- One of two equal halves that close round a link near the slack end of a hoist's chain, so that the end cannot run through the wheel.
- Datum: the link's centre, y along the chain; the halves meet at z 0.
- Link: wire 11.2 mm, pitch 34, 37 mm wide. Its neighbours stand crosswise in it and must be free to swing.
- A buffer spring, 51 mm outside with 4.5 mm wire, presses on the end face, about 22 mm from the centre.
- If the lower limit fails under full load, the chain pulls the stop against the guide with up to 77 kN.
- It lies in a cloth bag among loose chain and is fitted by hand on site.
- Two a hoist: 6,000 a year.

Friction would never hold 77 kN, so the link has to be held by its shape. Each half has a bed for half the link, with 0.3 mm of room round the wire, and the link's rounded shoulders bear in it. Alone, these would not stand the full 77 kN: a plain end face and flared openings leave only about 86 mm² of shoulder in front of the link, both halves together, so the pressure is about 900 N/mm², and C45 yields at 490 at best. The curved shoulders also force the sides apart, with about 75 kN if friction is left out, and only the web ties these together. So the steel is 42CrMo4, hardened and tempered to a yield point of at least 900 N/mm², and the web is 9 mm thick at the joint and 6 at the outer face, which still leaves the neighbouring links about 1 mm. That alone would not do: over the wire the two webs have about 140 mm², and the sides pry on the link, which at least doubles the pull, to 1,100 N/mm² or more. So on the buffer's side each half also has a nose that reaches past the link's end, to 34 mm from the centre, with an opening 14 mm wide; the spring keeps the neighbouring link nearly straight there. Then about 220 mm² of the link's end bears, at 350 N/mm², the sides are forced apart with about 40 kN, and the web gets 600 to 860 N/mm². The nose's root has about 440 mm², both halves together, and is pulled with about 175 N/mm², bending left out. Whether the stop then stands the full 77 kN, its screws included, is to be tested before any is fitted.

The closed nose is 40 mm across and stands inside the spring, which has 42, so the spring still presses on the end face 22 mm from the centre. At fitting, the spring is held back along the chain until the screws are in, and then slides over the nose. The nose must point into the spring: the other way round, only the short shoulders would hold.

The half is forged, because that forms the curved bed together with the outside; only the joint is milled and the holes drilled. The bed's flanks lean 7 degrees so that it leaves the die.

At the outer face the half measures 63 x 41 mm without the nose, and it is 16 thick; the nose is 13. Toward the chain's end a flared opening lets the neighbouring link swing, and a straight one runs through the nose, with a web left between them, about 9 mm thick at the joint and 6 at the outer face. Two 6.6 mm holes at x -25 and 25 lie just outside the link. Their seats are sunk to 8 mm, so heads and nuts do not catch in the chain, and rounded edges spare the cloth.

The model, in CadQuery:

```python
"""Stop half, of 42CrMo4, hardened and tempered."""

import math
import cadquery as cq

WIRE = 11.2
PITCH = 34
LINK_W = 37
FORGE_DRAFT = 7
FORGE_STOCK = 1.5
CLEARANCE = {3: 3.2, 4: 4.5, 5: 5.5, 6: 6.6, 8: 9}

STOP_SCREWS = [(-25, 0), (25, 0)]
STOP_SEAT = 8
STOP_L = 63
STOP_W = 41
STOP_T = 16

# inside the buffer spring, which has 42; NOSE_L: from the link's centre
NOSE_D = 40
NOSE_L = 34
NOSE_T = 13


def slope(angle):
    return math.tan(math.radians(angle))


def link_bed():
    """The drafted groove in which half a link lies."""
    r = WIRE / 2 + 0.3
    up = r * math.sin(math.radians(FORGE_DRAFT))
    side = r * math.cos(math.radians(FORGE_DRAFT))
    mouth = side + (up + 2) * slope(FORGE_DRAFT)

    # the middle of the link's wire; the link lies in the xy plane, long along y
    bend = (LINK_W - WIRE) / 2
    high = (PITCH + WIRE) / 2 - bend
    path = (
        cq.Workplane("XY")
        .moveTo(bend, -high)
        .lineTo(bend, high)
        .threePointArc((0, high + bend), (-bend, high))
        .lineTo(-bend, -high)
        .threePointArc((0, -high - bend), (bend, -high))
        .close()
    )
    return (
        cq.Workplane("XZ", origin=(bend, -high, 0))
        .moveTo(side, up)
        .threePointArc((0, r), (-side, up))
        .lineTo(-mouth, -2)
        .lineTo(mouth, -2)
        .close()
        .sweep(path, transition="transformed")
    )


def screw_seats(width):
    """Forged recesses, open to the side, for the screws' heads and nuts."""
    reach = STOP_SCREWS[1][0]
    return (
        cq.Workplane("XY", origin=(0, 0, STOP_SEAT))
        .pushPoints([(1.5 * x, y) for x, y in STOP_SCREWS])
        .slot2D(reach + width, width)
        .extrude(STOP_T - STOP_SEAT, taper=-FORGE_DRAFT)
        .faces("<Z")
        .edges()
        .fillet(2)
    )


# Two of them clamp a link of the slack chain; the joint lies on z = 0.
more = STOP_T * slope(5)
block = (
    cq.Sketch()
    .rect(STOP_L + 2 * more, STOP_W + 2 * more)
    .vertices()
    .fillet(7 + more)
)
half = (
    cq.Workplane("XY")
    .placeSketch(block)
    .extrude(STOP_T, taper=5)
    .faces(">Z")
    .edges()
    .fillet(2.5)
)

# the nose, on the buffer's side, holds the link's end
nose = (
    cq.Workplane("XY", origin=(0, -NOSE_L / 2, 0))
    .rect(STOP_L, NOSE_L)
    .extrude(NOSE_T, taper=5)
    .intersect(
        cq.Workplane("XZ").circle(NOSE_D / 2).extrude(2 * NOSE_L, both=True)
    )
)
half = half.union(nose)

# room for the links on either side: one swings, the spring keeps the other nearly straight
for corners in (
    [(-8, 4.6), (8, 4.6), (15, 30), (-15, 30), (-8, 4.6)],
    [(-7, -45), (7, -45), (7, -4.6), (-7, -4.6), (-7, -45)],
):
    opening = cq.Sketch().polygon(corners).vertices().fillet(3)
    room = (
        cq.Workplane("XY", origin=(0, 0, -FORGE_STOCK))
        .placeSketch(opening)
        .extrude(2 * STOP_T, taper=-5)
    )
    half = half.cut(room)

half = half.cut(screw_seats(16)).cut(link_bed())

bores = (
    cq.Workplane("XY")
    .pushPoints(STOP_SCREWS)
    .circle(CLEARANCE[6] / 2)
    .extrude(STOP_T)
)

result = half.cut(bores)
```
